This panel closes the opening in a small drone's roof above the satellite antenna, which must receive through it. Measure y forward from the roof's rear edge and z from the ground.

The opening is 16.8 mm wide and runs from the rear edge to y 36.8, with 6.85 mm corners in front. A ledge lies 1.1 mm below the roof's skin, 1.25 mm wide at the sides and the front and 2 mm at the rear. The roof's crown is at z 58.6 at the rear edge and 57.9 at y 29, and drops 0.6 to 0.9 mm toward the opening's sides. A removable battery stands 0.1 mm behind the edge.

Three catch edges face down at z 51: one on each side at y 4.5, 8.2 mm from the centreline, and one at the middle of the front end, at y 36.55. Above each of them the ledge has a notch 3.6 mm wide. The antenna module fills y 14 to 34, 10 mm to each side, up to z 55.

Once fitted, the panel stays for good. It sees fingers and weather. We need 100,000 a year.

The antenna rules out metal, so the panel is moulded in ABS like any small cover of this volume. It is 1.1 mm thick and follows the roof's curve, so it lies flush on the ledge, with 0.25 mm of gap along its sides.

Three snap legs reach the three catch edges. The side legs stand behind the antenna module and the front one ahead of it. Each leg is 1.25 mm thick and at least 5.2 mm long below the panel. Its barb bites about 0.35 mm, so fitting strains the root by at most 1.5 × 1.25 × 0.35 / 5.2² = 2.4%, which ABS bears once. The barbs' upper faces are square, because nobody needs to take the panel off again. There is 0.1 mm of play under each catch.

The legs widen by 3° a side from barb to root, so that the mould's halves can close on each other beside them without a slide. A leg that thinned toward its barb on both faces would lean in under the panel's edge, by 0.12 mm at the side barbs and 0.17 mm at the front one, and neither half could shape that recess. So the panel's edge is cut back across each leg, by 0.09 mm at the sides and 0.14 mm at the front. The leg's outer face starts flush with the cut and leans 0.6° outward down to the barb, where it clears the catch edge by 0.05 mm; the mould's upper half shapes it from above. At the cuts, the gap round the panel grows to at most 0.4 mm.

The part in FreeCAD (millimetres):

```python
"""Top panel. Here y runs rearward, with the roof's rear edge at y = -9; z is measured from the ground."""

import FreeCAD as App
import Part
from FreeCAD import Vector
from math import copysign, cos, pi, radians, sin, tan

SIDES = (1, -1)
SKIN_DRAFT, DRAFT = 1.5, 0.6
SHUT_OFF = 3  # lean of the legs' flanks, where the mould's halves close on each other
HALF_WIDTH, SPLIT_Z = 18.5, 29.5
BULKHEAD_Y = -9
ROOF = [(-56, 55.9, 3.6), (-38, 57.9, 3.4), (-9, 58.6, 3.2), (26, 58.1, 3.0), (64, 56.2, 2.8)]  # y, top, fullness
PANEL_HALF, PANEL_R, PANEL_FRONT_Y, PANEL_SEAT = 8.2, 6.6, -45.6, 1.1
PANEL_FRAME_Z, PANEL_CATCH_Z, PANEL_HOOK_Y = 55, 51, -13.5
HOOK_WIDTH = 2.8
HOOK_THICK = 1.25
BARB = 0.4
BARB_LAND = 0.2
SNAP_PLAY = 0.1


def lean(height, draft=DRAFT):
    return abs(height) * tan(radians(draft))


def flat(points):
    return Part.Face(Part.makePolygon(points + points[:1]))


def across(points, x0, x1):
    """A (y, z) profile drawn from x0 to x1."""
    return flat([Vector(x0, y, z) for y, z in points]).extrude(Vector(x1 - x0, 0, 0))


def along(points, y0, y1):
    """An (x, z) profile drawn from y0 to y1."""
    return flat([Vector(x, y0, z) for x, z in points]).extrude(Vector(0, y1 - y0, 0))


def hook_taper(x0, x1, catch, z0, z1):
    """The width of a snap leg, which grows from its catch toward its root."""
    edge = [(HOOK_WIDTH / 2 + (z - catch) * tan(radians(SHUT_OFF)), z) for z in (z0, z1)]
    return across([*edge, *((-y, z) for y, z in edge[::-1])], x0, x1)


def hook(face, root, catch, tip):
    """A snap leg on the +x edge of a panel: it hangs from z = root, and reaches out as far as its barb until over_barb() is cut away."""
    back = face - HOOK_THICK
    leg = [(back - lean(root - catch), root), (face + BARB, root), (face + BARB, catch - BARB_LAND), (face - 0.15, tip), (back + lean(catch - tip), tip)]
    return along(leg, -HOOK_WIDTH, HOOK_WIDTH).common(hook_taper(0, 2 * face, catch, tip, root))


def over_barb(face, root, catch):
    """What the mould's upper half fills above a barb: it cuts back the panel's edge, and the leg's outer face leans outward from there to z = catch."""
    room = [(face - lean(root - catch), root), (face + 1, root), (face + 1, catch), (face, catch)]
    return along(room, -HOOK_WIDTH, HOOK_WIDTH).common(hook_taper(0, 2 * face, catch - 1, catch, root))  # 0.05 wider than the leg on each side


def arch(y, top, fullness, inset, foot=SPLIT_Z):
    """The roof's section: a superellipse that leans in by the draft, inset from the skin."""
    high, half, steps, fine_steps = top - inset - foot, HALF_WIDTH - inset, 16, 400
    fine = []
    for k in range(fine_steps + 1):
        turn = k * pi / fine_steps
        rise = sin(turn) ** (2 / fullness) if 0 < k < fine_steps else 0
        x = (half - lean(high, SKIN_DRAFT) * rise) * copysign(abs(cos(turn)) ** (2 / fullness), cos(turn))
        fine.append(Vector(x, y, foot + high * rise))
    run = [0.0]
    for a, b in zip(fine, fine[1:]):
        run.append(run[-1] + (b - a).Length)
    points, i = [fine[0]], 0
    for k in range(1, steps):
        s = run[-1] * k / steps
        while run[i + 1] <= s:
            i += 1
        points.append(fine[i] + (fine[i + 1] - fine[i]) * ((s - run[i]) / (run[i + 1] - run[i])))
    points.append(fine[-1])
    start, end = [Vector(-lean(1, SKIN_DRAFT), 0, way).normalize() * (run[-1] / steps) for way in SIDES]
    curve = Part.BSplineCurve()
    curve.interpolate(Points=points, InitialTangent=start, FinalTangent=end, Parameters=[float(k) for k in range(steps + 1)])
    return Part.Wire([curve.toShape(), Part.makeLine(points[-1], points[0])])


def roof(inset=0.0):
    """All that lies under the roof from nose to tail; an inset one reaches below the split line."""
    wires = [arch(y, top, fullness, inset, SPLIT_Z - bool(inset)) for y, top, fullness in ROOF]
    return Part.makeLoft(wires, True, False, False, 8)


def panel_outline(grow, end, z):
    """The panel in plan at height z, with its two round corners at the front."""
    half, r = PANEL_HALF + grow, PANEL_R + grow
    front, rear = PANEL_FRONT_Y - grow, end + grow
    up = Vector(0, 0, 1)
    return Part.Wire([
        Part.makeLine(Vector(-half, rear, z), Vector(-half, front + r, z)),
        Part.makeCircle(r, Vector(r - half, front + r, z), up, 180, 270),
        Part.makeLine(Vector(r - half, front, z), Vector(half - r, front, z)),
        Part.makeCircle(r, Vector(half - r, front + r, z), up, 270, 360),
        Part.makeLine(Vector(half, front + r, z), Vector(half, rear, z)),
        Part.makeLine(Vector(half, rear, z), Vector(-half, rear, z)),
    ])


def prism(end, z0, z1):
    """The panel's outline that stands at z0 and narrows toward z1."""
    return Part.makeLoft([panel_outline(0, end, z0), panel_outline(-lean(z1 - z0), end, z1)], True, True)


def panel_hooks():
    """Where the top panel's three snap legs stand, each looking outward."""
    spots = [(PANEL_HOOK_Y, 0), (PANEL_HOOK_Y, 180), (PANEL_FRONT_Y + PANEL_HALF + 0.05, -90)]
    return [App.Placement(Vector(0, y, 0), App.Rotation(Vector(0, 0, 1), angle)) for y, angle in spots]


def make_top_panel():
    face, root, catch = PANEL_HALF - 0.05, 59, PANEL_CATCH_Z - SNAP_PLAY
    leg = hook(face, root, catch, PANEL_CATCH_Z - 1.8)
    room = over_barb(face, root, catch)
    part = prism(BULKHEAD_Y - 0.3, PANEL_FRAME_Z, 61)
    part = part.cut(roof(PANEL_SEAT))
    part = part.multiFuse([leg.transformed(at.toMatrix()) for at in panel_hooks()]).removeSplitter()
    part = part.common(roof())
    for at in panel_hooks():
        part = part.cut(room.transformed(at.toMatrix()))
    return part.removeSplitter()


result = make_top_panel()
Part.show(result)
```
